Datum: the elbow axis of a robot arm, and the arm's side face.

- The crank keeps its attitude while the arm swings, and passes it from an upper to a lower levelling rod.
- It turns on a sealed double-row bearing, 47 mm outside and 16 mm wide, lying 4 to 20 mm from the arm's face.
- Upper rod's pin: 54 mm outward, 192.5 mm up. Its flange seats 5 mm from the arm's face and the pin points back over the arm.
- Lower rod's pin: 70 mm inward, 63 mm up. Its flange seats 20 mm from the arm's face and the pin points away.
- Each pin has a 12 mm spigot, a 32 mm flange and four M4 screws on a 24 mm circle.
- Rod forces: 530 N above, 780 N below, reversing each cycle; 46 N m about the elbow.
- The forearm's joint begins 49.5 mm from the arm's face.
- 300 a year.

Three points define the part, so it is a triangular 15 mm plate, milled from 6061 because it travels with the arm. One window lightens it. The bands left are at least 25 mm wide; even if one alone took the 46 N m in bending, it would see 46 000 / 1562 mm³ = 29 MPa.

The plate's two faces are the pins' seats, 5 and 20 mm from the arm. The eyes are 35 mm across, to back the 32 mm flanges. Each has a reamed 12 mm hole that locates the spigot, and four M4 threads through the full thickness.

The rods pull on opposite sides of the plate and tilt it, which the double-row bearing resists. Its hub is 57 mm across, leaving 5 mm round the seat. It stands 3 mm proud towards the arm, with 2 mm of running gap, and 5 mm proud on the other side. A lip at the arm's end and a circlip groove at the other hold the bearing.

CAD program (CadQuery, mm):

```python
"""Bell crank. Origin on the elbow axis, 5 mm from the arm's face; x inward, y up, z away from the arm."""

import math
import cadquery as cq

ARM = 500
PIVOT_X = 70  # lower rod's pin, inward from the elbow
CRANK_OUT, CRANK_UP = 54, 192.5  # upper rod's pin from the elbow
LEVEL_UP = 63  # lower rod's pin over the elbow
LEAD_IN = 0.5
H7 = 0.02  # a seat over its nominal size


def bolt_circle(d, count, start=0, centre=(0, 0)):
    turns = [math.radians(start + 360 * k / count) for k in range(count)]
    return [(centre[0] + d / 2 * math.cos(t), centre[1] + d / 2 * math.sin(t)) for t in turns]


PIN_BORE = 12
PIN_PCD = 24
PIN_SCREW = 4

CRANK_HUB_R, CRANK_EYE_R, CRANK_BAND, CRANK_TIE, CRANK_RING_R, CRANK_WINDOW_R = 29, 17.5, 25, 28, 38, 10
CRANK_T, CRANK_HUB_L, CRANK_BOSS, CRANK_LIP, CRANK_LIP_D = 15, 20, 3, 2, 42
CRANK_HUB_D = 2 * CRANK_HUB_R - 1
BEARING_D = 47
BEARING_W = 16
BEARING_Z = CRANK_LIP - CRANK_BOSS
CIRCLIP_GROOVE = 49.5
CIRCLIP_SLOT = 1.85
CIRCLIP_Z = BEARING_Z + BEARING_W
CRANK_TOP, CRANK_INNER = (-CRANK_OUT, CRANK_UP), (PIVOT_X, LEVEL_UP)


def disc(d, z0, z1, spots=((0, 0),)):
    return cq.Workplane("XY", origin=(0, 0, z0)).pushPoints(list(spots)).circle(d / 2).extrude(z1 - z0)


def tangents(circles):
    """The straight edges of the outline round anticlockwise (centre, radius) circles."""
    edges = []
    for (a, ra), (b, rb) in zip(circles, circles[1:] + circles[:1]):
        dx, dy = b[0] - a[0], b[1] - a[1]
        turn = math.atan2(dy, dx) + math.asin((ra - rb) / math.hypot(dx, dy)) - math.pi / 2
        x, y = math.cos(turn), math.sin(turn)
        edges.append(((a[0] + ra * x, a[1] + ra * y), (b[0] + rb * x, b[1] + rb * y)))
    return edges


def belt(circles):
    edges = tangents(circles)
    outline = cq.Workplane("XY").moveTo(*edges[0][0])
    for (_, end), (following, _) in zip(edges, edges[1:] + edges[:1]):
        outline = outline.lineTo(*end).tangentArcPoint(following, relative=False)
    return outline.close()


bosses = [((0, 0), CRANK_HUB_R), (CRANK_INNER, CRANK_EYE_R), (CRANK_TOP, CRANK_EYE_R)]
plate = belt(bosses).extrude(CRANK_T)

# The window lies inside the three bands and the ring round the hub
window = plate.cut(disc(2 * CRANK_RING_R, 0, CRANK_T))
for (start, end), band in zip(tangents(bosses), (CRANK_TIE, CRANK_BAND, CRANK_BAND)):
    side = cq.Plane(origin=(*start, 0), xDir=(end[0] - start[0], end[1] - start[1], 0), normal=(0, 0, 1))
    window = window.cut(cq.Workplane(side).rect(ARM, 2 * band).extrude(CRANK_T))
window = window.edges("|Z").fillet(CRANK_WINDOW_R)

# Hub with the bearing's seat
crank = (
    plate.cut(window)
    .union(disc(CRANK_HUB_D, -CRANK_BOSS, CRANK_HUB_L))
    .cut(disc(CRANK_LIP_D, -CRANK_BOSS, BEARING_Z))
    .cut(disc(BEARING_D, BEARING_Z, CRANK_HUB_L))
    .faces(">Z").edges(cq.selectors.RadiusNthSelector(0)).chamfer(LEAD_IN)
    .cut(disc(CIRCLIP_GROOVE, CIRCLIP_Z, CIRCLIP_Z + CIRCLIP_SLOT))
)

# The pilot hole and four threads of each levelling pin
pins = [CRANK_TOP, CRANK_INNER]
screws = [spot for pin in pins for spot in bolt_circle(PIN_PCD, 4, 45, pin)]
crank = (
    crank.cut(disc(PIN_BORE + H7, 0, CRANK_T, pins))
    .cut(disc(PIN_SCREW, 0, CRANK_T, screws))
)

# The top pin enters from below, the inner pin from above
for mouth in ((*CRANK_TOP, 0), (*CRANK_INNER, CRANK_T)):
    crank = crank.edges(cq.selectors.NearestToPointSelector(mouth)).chamfer(LEAD_IN)

result = crank
```
